Every small wire clamp in a control transformer needs a part that surrounds a fixed metal strip and the wire's ferrule, and takes the thrust of the M3 screw that presses them together. The strip is 3.4 mm wide and 0.76 or 1.52 mm thick, the ferrules are 1.8 or 2.8 mm square, the larger ones only on the thicker strip, and in some clamps a plate 4 mm wide and 0.76 mm thick lies under the screw with a 1.8 mm ferrule; the screw is tightened to 0.4 N m, which gives about 0.4 / (0.2 x 0.003) = 670 N. The plastic chambers round it are at least 7.1 mm wide, 6.4 mm long along the wire and 9.5 mm high, and 66,000 are needed a year.

The screw needs enough thread, but the chamber allows no thick block of metal. The cage is therefore folded from 1.21 mm steel strip, with its roof lapped double. The M3 thread runs through both layers: 2 x 1.21 / 0.5 = 4.8 turns, where one layer would give 2.4. At 66,000 a year, blanking and folding round a mandrel suits it.

Inside it is 4.38 mm wide, which passes the 3.4 mm strip and the 4 mm plate, and 5.56 mm high. The tallest filling is 1.52 + 2.8 = 4.3 mm, so more than 1 mm is left for getting the wire in. Outside it measures 6.8 x 6 x 9.34 mm, and the chamber's walls keep it from turning with the screw.

The floor is worked hard. Even with both its ends taken as rigid, it sees 670 x 5.6 / 8 / 1.46 = 320 MPa. Soft DC01 may yield at 140 MPa, so the cage is case-hardened, then zinc plated. Its hold at full torque is to be tested.

The part in CadQuery (millimetres):

```python
"""Small cage. Folded from strip; the thread runs through both layers of its roof."""

import cadquery as cq

STRIP = 0.76
# width outside, height inside less a 0.76 strip, length along the wire
width, opening, length = 6.8, 4.8, 6
t, r = 1.21, 0.61
screw = 3
LAP_GAP = 0.15

x = width / 2
inner = x - t
floor = -opening - STRIP
roof = t + LAP_GAP
lap_end = screw / 2 + 0.4
roof_end = -(width - t) / 2

cage = (
    cq.Workplane("XZ")
    .polyline([
        (lap_end, t), (-x, t), (-x, floor - t), (x, floor - t), (x, roof + t), (roof_end, roof + t),
        (roof_end, roof), (inner, roof), (inner, floor), (-inner, floor), (-inner, 0), (lap_end, 0),
    ])
    .close()
    .extrude(length / 2, both=True)
)

# bends: inside, then outside
cage = cage.edges("|Y").filter(lambda e: abs(abs(e.Center().x) - inner) < 1e-3).fillet(r)
cage = cage.edges("|Y and (<X or >X)").fillet(r + t)

# screw hole through both layers of the roof
result = cage.cut(cq.Workplane("XY").circle(screw / 2).extrude(3 * t))
```
